The rotor of a 400 W servo motor turns at up to 6,000 rpm and delivers 3.8 Nm at a 14 h6 end, which reaches 30 mm ahead of the mounting face and there carries 245 N sideways and 98 N along the axis. Behind that face sit a 15 × 11 mm bearing from 0.1 mm, sixteen magnets with a 13.95 mm inner radius in two rows from 14.8 to 60.8 mm, which need a steel path for their flux, and a 12 × 8 mm bearing from 66.6 mm, held by a 1 mm circlip. An encoder hub with a 7 mm bore sits on a shim at 76.7 mm and is held by an M3 screw; make 60,000 a year.

The magnets turn with the shaft, so their flux hardly changes and solid steel can carry it. Shaft and magnet core are therefore one piece of C45, turned from bar, hardened and tempered, with the fits ground between centres.

Diameters rise from both ends to the 27.9 mm core, so both bearings slide on from outside against a shoulder. A 29 mm collar stands 0.55 mm above the core and stops the magnets. The journals are nominally 5 µm over the bearing bores for a light grip. Relief grooves, 1 mm wide and 0.25 mm deep, let the wheel run out and the rings sit square.

The highest bending stress is at the front relief, 14.5 mm across: 8.1 Nm gives 27 MPa, little for this steel. The rear end is a 6.98 mm spigot for the hub, tapped M3 for 7 mm, and both ends have centres for grinding.

The model, in build123d:

```python
"""Shaft. Shaft and rotor core in one piece."""

from build123d import *

PILOT_H = 3
SEAT_FLOOR_Z = -1.6
FRONT_BEARING = (15, 35, 11, 21.4)
REAR_BEARING = (12, 28, 8, 17.1)
JOURNAL_TIGHT = 0.005  # both journals k5: 1 to 17 um, which leaves some of the 11 to 25 um of a C3 bearing's clearance
WAVE_H = 1.7
FRONT_BEARING_Z = SEAT_FLOOR_Z + WAVE_H
REAR_BEARING_Z = 66.6
REAR_SEAT_Z = REAR_BEARING_Z + REAR_BEARING[2]
SHAFT_CLIP_GROOVE = 11.5
SHAFT_CLIP_SLOT = 1.1
CORE_Z, STACK = 14.8, 46
CORE_END_Z = CORE_Z + STACK
SHAFT_D, SHAFT_OUT, TIP_CHAMFER = 14, 30, 0.5  # 14 h6
FRONT_SHOULDER_D, REAR_SHOULDER_D = 20, 16
ROTOR_CORE_D, ROTOR_D = 27.9, 34.3
COLLAR_D, COLLAR_Z = 29, 13.3  # stops the magnets; the holes that balance each rotor are left off
HUB_SEAT_D, SHIM_Z, SHAFT_END_Z = 7, 76.7, 80.6
END_TAP_D, END_TAP_DEEP, END_DRILL_D, END_DRILL_DEEP = 3, 7, 2.5, 9
CENTRE_D, CENTRE_DEEP = 3.4, 2.9  # centre hole for grinding
RELIEF_W, RELIEF_DEEP = 1, 0.25
HUB_PLAY = 0.02


def turned(points):
    """A section of radii and depths, to be revolved about z."""
    with BuildSketch(Plane.XZ) as section:
        Polygon(*points, align=None)
    return section.sketch


FRONT_JOURNAL_D = FRONT_BEARING[0] + JOURNAL_TIGHT
REAR_JOURNAL_D = REAR_BEARING[0] + JOURNAL_TIGHT
FRONT_SHOULDER_Z = FRONT_BEARING_Z + FRONT_BEARING[2]
SHAFT_STEPS = [
    (SHAFT_D, -SHAFT_OUT, -PILOT_H),
    (FRONT_JOURNAL_D, -PILOT_H, FRONT_SHOULDER_Z),
    (FRONT_SHOULDER_D, FRONT_SHOULDER_Z, COLLAR_Z),
    (COLLAR_D, COLLAR_Z, CORE_Z),
    (ROTOR_CORE_D, CORE_Z, CORE_END_Z),
    (REAR_SHOULDER_D, CORE_END_Z, REAR_BEARING_Z),
    (REAR_JOURNAL_D, REAR_BEARING_Z, SHIM_Z),
    (HUB_SEAT_D - HUB_PLAY, SHIM_Z, SHAFT_END_Z),
]
SHAFT_GROOVES = [
    (FRONT_BEARING[0] - 2 * RELIEF_DEEP, FRONT_SHOULDER_Z - RELIEF_W, FRONT_SHOULDER_Z),
    (REAR_BEARING[0] - 2 * RELIEF_DEEP, REAR_BEARING_Z, REAR_BEARING_Z + RELIEF_W),
    (SHAFT_CLIP_GROOVE, REAR_SEAT_Z, REAR_SEAT_Z + SHAFT_CLIP_SLOT),
]
SHAFT_CHAMFER = 0.3

with BuildPart() as shaft:
    revolve(turned([(0, -SHAFT_OUT), *[(d / 2, z) for d, start, end in SHAFT_STEPS for z in (start, end)], (0, SHAFT_END_Z)]))
    steps = shaft.faces().filter_by(Plane.XY).sort_by(Axis.Z)
    chamfer(steps[0].edges(), TIP_CHAMFER)
    steps = shaft.faces().filter_by(Plane.XY).sort_by(Axis.Z)
    chamfer([step.outer_wire().edge() for step in steps[1:]], SHAFT_CHAMFER)
    for root, start, end in SHAFT_GROOVES:
        revolve(turned([(root / 2, start), (ROTOR_D / 2, start), (ROTOR_D / 2, end), (root / 2, end)]), mode=Mode.SUBTRACT)
    revolve(turned([(0, -SHAFT_OUT), (CENTRE_D / 2, -SHAFT_OUT), (0, CENTRE_DEEP - SHAFT_OUT)]), mode=Mode.SUBTRACT)
    with Locations((0, 0, SHAFT_END_Z)):
        Hole(END_TAP_D / 2, END_TAP_DEEP)  # M3
        Hole(END_DRILL_D / 2, END_DRILL_DEEP)
    revolve(turned([(0, SHAFT_END_Z), (CENTRE_D / 2, SHAFT_END_Z), (0, SHAFT_END_Z - CENTRE_DEEP)]), mode=Mode.SUBTRACT)

result = shaft.part
```
